- Stands between the weld socket's steel bracket and the earthed side plate of a welding positioner, so that a bracket that becomes live cannot feed current into the frame.
- Datum: the front face of the bracket's socket panel at mid-height; distances run forward and up.
- Bracket leg: lies flat on this part, up to 18.5 mm forward and ±25 mm high, held by two M5 screws with nuts at 11 mm forward, ±15 mm.
- Side plate: 4 mm steel with M4 threads at 25 mm forward, ±31 mm.
- No screw may join the two metal parts.
- Load: a cable being plugged in, twisted and tugged.
- 1,000 a year.

Two sets of screws meet in one block, and neither may touch the far side. The block is therefore 10 mm thick and counterbored from both faces, each time 6.5 mm deep, which leaves 3.5 mm of laminate under every head.

The M5 heads are 5 mm high and stay 1.5 mm below the face that touches the side plate. The M4 heads, 4 mm high, sit 2.5 mm below the bracket's face. They also lie beyond the leg's corners, about 5 mm from it in plan.

An outline of 40 x 80 mm surrounds all four 10 mm counterbores, with 5 mm outer corners. G10 glass laminate insulates and does not creep away under tight screws as a soft plastic would. It is routed to shape and counterbored from each side in turn.

CAD program (CadQuery, mm):

```python
"""Insulator. x runs rearward from the bracket's face; z = 0 bears the bracket."""

import cadquery as cq

INSULATOR_W, INSULATOR_H, INSULATOR_T, INSULATOR_SINK = 40, 80, 10, 6.5
BRACKET_HOLES, INSULATOR_HOLES = [(-11, -15), (-11, 15)], [(-25, -31), (-25, 31)]

result = (
    cq.Workplane("XY")
    .center(-INSULATOR_W / 2, 0)
    .rect(INSULATOR_W, INSULATOR_H)
    .extrude(INSULATOR_T)
    .edges("|Z")
    .fillet(5)
    .faces("<Z")
    .workplane(origin=(0, 0, 0))
    .pushPoints(INSULATOR_HOLES)
    .cboreHole(4.5, 10, INSULATOR_SINK)
    .faces(">Z")
    .workplane(origin=(0, 0, 0))
    .pushPoints(BRACKET_HOLES)
    .cboreHole(5.5, 10, INSULATOR_SINK)  # sunk heads keep the bracket off earth
)
```
